A dust container under 13 kPa of suction is emptied through an opening in its flat roof, and the closed lid must not leak. Measured in mm from the robot's axis, the opening's corners are (−108.4, 84.6), (−20, 84.6), (−20, 66), (50, 66), (50, 105), (−99, 105) and (−108.4, 98); the lid overlaps it by 3.3 mm all round and closes with 1 mm between its underside and the roof. A light finger catch holds the lid, customers wipe the roof clean, and the yearly need is 50,000.

Only a light catch closes the lid, so the seal must be soft: foam, 1.5 mm thick, squeezed by 0.5 mm in the 1 mm gap. Once the fan runs, suction over the 4,500 mm² opening pulls the lid down with 4,500 × 0.013 = 58.5 N, so the joint tightens when it matters.

The band follows the opening and is 3.2 mm wide, just inside the lid's overlap, so no edge stands out to be rubbed off. One closed frame, die-cut in a single piece, has no butt joints to leak. Its adhesive holds it on the roof, where suction can't draw it into the opening.

CAD program (CadQuery, mm):

```python
"""Lid gasket. ."""

import cadquery as cq

DUST_DOOR = [(-108.4, 84.6), (-20, 84.6), (-20, 66), (50, 66), (50, 105), (-99, 105), (-108.4, 98)]

GASKET_W = 3.2
GASKET_T = 1.5

outer = (
    cq.Workplane("XY")
    .polyline(DUST_DOOR)
    .close()
    .offset2D(GASKET_W, "intersection")
    .extrude(GASKET_T)
    .edges("|Z")
    .fillet(3)
)
opening = (
    cq.Workplane("XY")
    .polyline(DUST_DOOR)
    .close()
    .extrude(GASKET_T)
    .edges("|Z")
    .fillet(1.5)
)

result = outer.cut(opening)
```
